Two identical covers close the ends of a picker's swing bearing housing, 600 a year. Each end face is 78 mm across, with a 55 mm bore and three M4 threads, 10 mm deep, on a 65 mm circle. At the front, a 55 mm bearing lies 2 mm below the face, and the cover must keep its outer ring from coming forward under about 300 N. At the rear, the 55 mm bore is only 2.5 mm deep and a 47 mm bearing lies 3 mm below the face; that one must stay free to float. A 42 mm shaft collar turns through the front cover, and a bracket sweeps round 5 mm in front of the face.

One shape can serve both ends if its spigot suits both depths. At 1.9 mm long it stands 0.1 mm off the front bearing, which it retains, and 1.1 mm off the rear one, which floats. The spigot is 54.9 mm across for the 55 mm bore.

The flange is 76 mm across and 4 mm thick, so 1 mm remains to the sweeping bracket. That rules out raised screw heads: the three 4.5 mm holes are countersunk to 9 mm. The 44 mm bore clears the turning collar by 1 mm all round and still covers the edge of the 47 mm bearing.

It is turned from hollow bar in free-cutting steel, which saves drilling out the middle of 600 pieces, then drilled, tumbled and blackened. At 100 N a screw, strength decides nothing here.

The model, in FreeCAD:

```python
"""Bearing cap. z runs outward from the spigot's free end; the housing's end face lies at z = 1.9."""

import math
import FreeCAD as App
import Part
from FreeCAD import Vector

Z = Vector(0, 0, 1)
CLEAR = {3: 3.4, 4: 4.5, 5: 5.5, 6: 6.6, 8: 9}
LEAD = 0.5  # lead-in chamfer of bores and shaft ends
HEAD_D = 78
MAIN_BEARING_D = 55
CAP_SPIGOT = 1.9
CAP_T = 4
CAP_PCD = 65
CAP_HOLES = [(CAP_PCD / 2 * math.sin(math.radians(a)), CAP_PCD / 2 * math.cos(math.radians(a))) for a in (0, 120, 240)]
CAP_BORE = 44
CAP_HEIGHT = CAP_SPIGOT + CAP_T


def hole(d, spots, way, depth, lead=0):
    """Holes from the spots along way; lead chamfers their mouths."""
    cuts = [Part.makeCylinder(d / 2, depth, at, way) for at in spots]
    if lead:
        cuts += [Part.makeCone(d / 2 + lead, d / 2, lead, at, way) for at in spots]
    return cuts


spigot_r = (MAIN_BEARING_D - 0.1) / 2
cap_r = (HEAD_D - 2) / 2
bore_r = CAP_BORE / 2

# The half section along z, with a lead-in on each free corner
points = [
    (bore_r + LEAD, 0),
    (spigot_r - LEAD, 0),
    (spigot_r, LEAD),
    (spigot_r, CAP_SPIGOT),
    (cap_r - LEAD, CAP_SPIGOT),
    (cap_r, CAP_SPIGOT + LEAD),
    (cap_r, CAP_HEIGHT - LEAD),
    (cap_r - LEAD, CAP_HEIGHT),
    (bore_r + LEAD, CAP_HEIGHT),
    (bore_r, CAP_HEIGHT - LEAD),
    (bore_r, LEAD),
]
section = Part.Face(Part.makePolygon([Vector(r, 0, z) for r, z in points + points[:1]]))
part = section.revolve(Vector(0, 0, 0), Z, 360)

spots = [Vector(x, y, CAP_HEIGHT) for x, y in CAP_HOLES]
part = part.cut(hole(CLEAR[4], spots, -Z, CAP_HEIGHT, 2.25))

result = part.removeSplitter()
Part.show(result)
```
